Between a piston's yoke and the table it drives, this loose block passes on up to 965 N in both directions but must let the table shift sideways and upward, so that guide and bore never fight. Heights are from the yoke's flat top, 16 mm wide and 3 mm thick. On it stand two lugs, 16 mm wide and 5 mm high with 1 mm lead-ins, 20.12 mm apart along the travel. The table comes down over the block with a pocket 40.6 mm across and 20.12 mm along, corner radius 4.5 mm, its roof at 6.9 mm. The block also carries a roller, 8 mm across and 10 mm wide, on a loose 3 x 40 mm pin whose axis is 5 mm up. Before the table is fitted, the block must stay centred by itself. We need 3,000 a year.

The block fills the lug gap and the pocket along the travel but stays loose the other ways. It is 20 mm long for 0.12 mm of play at each, and 40 mm wide for 0.3 mm of float on each side. Its top, at 6.4 mm, leaves 0.5 mm under the roof.

A 14 mm hole takes the roller and leaves 3 mm walls where the lugs push. That decides for steel: even as a simply supported beam over the hole, such a wall bends with about 60 × 14² / 8 / 9.6 = 153 MPa, and C45 yields at 300 MPa or more. It is milled from flat bar and blackened.

The pin drops into a 3.12 mm groove across the top, and the pocket's walls keep it in.

Underneath, a saddle 17 mm wide and 1.5 mm deep straddles the yoke's 16 mm top and centres the block within 0.5 mm. The 0.7 mm chamfer round its top finds the pocket as the table comes down.

The model, in OpenSCAD:

```openscad
// Coupler. Its saddle centres it on the yoke, to half a millimetre, until the table's pocket takes it.
//
// The yoke's flat top lies at z = 51 (flange_z1), not at z = 0; y runs along the travel.

$fn = 96;

barrel_top = 47;
wave_r = 75;
wave_angle = 24;
wave_lift = 2 * wave_r * (1 - cos(wave_angle));
flange_w = 16;
flange_z1 = 51;
coupler_w = 40;
coupler_length = 20;
coupler_h = 6.4;
coupler_r = 4.5;
coupler_hole = 14;
coupler_play = 0.12;
saddle_w = flange_w + 1;
saddle_depth = 1.5;  // by which the coupler sits astride the yoke
coupler_edge = 0.7;
roller_d = 8;
roller_pin_d = 3;
roller_z = barrel_top + wave_lift - roller_d / 2;
sole = flange_z1 - saddle_depth;
eps = 0.01;

// A block with rounded corners, its top edge chamfered; it stands on z = 0.
module block(w, l, h, r, edge) {
    hull()
        for (x = [-1, 1], y = [-1, 1])
            translate([x * (w / 2 - r), y * (l / 2 - r), 0]) {
                cylinder(h = h - edge, r = r);
                cylinder(h = h, r = r - edge);
            }
}

// The saddle's cross-section: x to the right, z up, with a chamfered mouth.
module saddle() {
    half = saddle_w / 2;
    mouth = half + coupler_edge + eps;
    polygon([
        [-mouth, sole - eps],
        [mouth, sole - eps],
        [half, sole + coupler_edge],
        [half, flange_z1],
        [-half, flange_z1],
        [-half, sole + coupler_edge]
    ]);
}

module coupler() {
    difference() {
        translate([0, 0, sole])
            block(coupler_w, coupler_length, coupler_h + saddle_depth, coupler_r, coupler_edge);

        translate([0, 0, sole - eps])
            cylinder(h = coupler_h + saddle_depth + 2 * eps, d = coupler_hole);

        rotate([90, 0, 0])
            linear_extrude(height = 2 * coupler_length, center = true)
                saddle();

        // the roller pin's groove
        translate([-coupler_w / 2 - eps, -(roller_pin_d + coupler_play) / 2, roller_z - roller_pin_d / 2])
            cube([coupler_w + 2 * eps, roller_pin_d + coupler_play, coupler_h]);
    }
}

coupler();
```
